Join a lamp to its post. The post's front face is 12 mm wide and has two M4 threads, one above the other, 12 mm apart; their midpoint is the datum.

The lamp has a steel tab 3 mm thick with two Ø4.5 holes, also 12 mm apart, 29 mm to the right of the datum and at the same height. The tab lies 5 mm in front of the post's face, begins 24 mm to the right, and the lamp's hood begins at 57 mm. The lamp must come off from the front while the post stays up.

It weighs 0.34 kg, with its middle 157 mm from the datum, and may take a 20 N knock down on its far end at 257 mm. Warm, dry air. We need one.

The gap between post and tab is 5 mm, so a flat 5 mm plate fills it and no bend is needed. It is laser cut from 6061-T6, then drilled and tapped.

Two plain Ø4.5 holes take the screws into the post. The two holes at 29 mm are tapped M4 through the full 5 mm, so the lamp's screws go in from the front and nobody has to hold a nut behind. The plate is 56 × 24 mm with R1.5 corners and ends 40 mm to the right, 17 mm short of the lamp's hood.

Lamp and knock turn the plate in its own plane with 0.34 × 9.81 × 0.157 + 20 × 0.257 = 5.7 N m. The post's screws, 12 mm apart, take that as a pair of about 470 N. Through those holes the 24 mm height has a section modulus of about 340 mm³, so the stress is only 17 MPa.

The part in FreeCAD (millimetres):

```python
"""Lamp bracket. The origin is on its back, between the two screws to the upright."""

import FreeCAD as App
import Part
from FreeCAD import Vector

LAMP_AT = (47, 320, 212)
STAND_AT = (-10, 337.5)
BRACKET_L = 56
BRACKET_W = 24
BRACKET_T = 5
BRACKET_END = 16
CLEARANCE = {2: 2.4, 2.5: 2.9, 3: 3.4, 4: 4.5, 5: 5.5, 6: 6.6}

BRACKET_SCREW_Z = (-6, 6)
LAMP_SCREW_X = -28
BRACKET_THREADS = [Part.makeCylinder(4 / 2, BRACKET_T, Vector(LAMP_AT[0] + LAMP_SCREW_X - STAND_AT[0], y, 0)) for y in BRACKET_SCREW_Z]  # tapped through
BRACKET_HOLES = [Part.makeCylinder(CLEARANCE[4] / 2, BRACKET_T, Vector(0, y, 0)) for y in BRACKET_SCREW_Z]

bracket = Part.makeBox(BRACKET_L, BRACKET_W, BRACKET_T, Vector(-BRACKET_END, -BRACKET_W / 2, 0))
bracket = bracket.makeFillet(1.5, [e for e in bracket.Edges if e.BoundBox.ZLength > BRACKET_T / 2])
bracket = bracket.cut(BRACKET_HOLES + BRACKET_THREADS)

result = bracket
Part.show(result)
```
